- Hangs one corner of a quadcopter's flight controller under a plastic plate, through a silicone damper.
- Datum: the plate's lower boss face, on the hole's axis.
- The hole in the plate is 2.5 mm, and the plate's top lies 4.1 mm above the datum.
- An M1.6 x 3 screw with a 3.2 mm head comes from above.
- The damper, 4.2 mm across with a 2.0 mm bore, is 2.6 mm high when free. It must be held at 2.2 mm, however hard the screw is tightened.
- Below the damper there are 2.8 mm to the next board.
- It must not spin while the screw is driven.
- Load: a quarter of a board of a few grams, with vibration and crashes.
- 12,000 a year.

The damper's squeeze must not depend on the fitter's hand, so the screw has to stop on metal. A steel sleeve does that: it is 4.1 + 2.2 = 6.3 mm long under its head, and the screw seats on its end.

I head it from C10C wire, which forms a head and shank without cutting, then drill, tap and zinc plate it. The shank is 2.4 mm, which passes the 2.5 mm hole and stretches the damper's 2.0 mm bore so that it grips. The head is a hexagon, 4 mm across flats, to hold against turning. At 0.8 mm high it leaves 2 mm to the board below. The M1.6 thread is 3.5 mm deep for a 3 mm screw, in a blind bore of 5 mm. The tip tapers slightly, to 2.2 mm, to help it into the damper; that is still 0.2 mm wider than the bore, so the silicone has to be stretched over it.

The part in CadQuery (millimetres):

```python
"""Sleeve. Its hexagon head lies under z = 0 and carries the damper; the datum, the plate's lower boss face, is at z = 2.2."""

import math

import cadquery as cq

FC_Z = 18
DAMPER_FLANGE = 0.9
DAMPER_SQUEEZE = 0.2
SLEEVE_D = 2.4
SLEEVE_FLATS = 4
SLEEVE_HEAD = 0.8
SLEEVE_LEAD_IN, SLEEVE_TAP, SLEEVE_BORE = (0.1, 0.5), 3.5, 5
PLATE_TOP = 23.6
SLEEVE_Z = FC_Z - DAMPER_FLANGE + DAMPER_SQUEEZE
SLEEVE_L = PLATE_TOP - SLEEVE_Z
HANGER_THREAD = 1.6
HANGER_PITCH = 0.35

shank = (
    cq.Workplane("XZ")
    .polyline([
        (0, 0),
        (SLEEVE_D / 2, 0),
        (SLEEVE_D / 2, SLEEVE_L - SLEEVE_LEAD_IN[1]),
        (SLEEVE_D / 2 - SLEEVE_LEAD_IN[0], SLEEVE_L),
        (0, SLEEVE_L),
    ])
    .close()
    .revolve(360, (0, 0), (0, 1))
)

sleeve = (
    cq.Workplane("XY")
    .polygon(6, SLEEVE_FLATS / math.cos(math.pi / 6))
    .extrude(-SLEEVE_HEAD)
    .union(shank)
    .faces(">Z").workplane(origin=(0, 0, SLEEVE_L))
    .hole(HANGER_THREAD, SLEEVE_TAP)
    .faces(">Z").workplane(origin=(0, 0, SLEEVE_L))
    .hole(HANGER_THREAD - HANGER_PITCH, SLEEVE_BORE)
)

result = sleeve
```
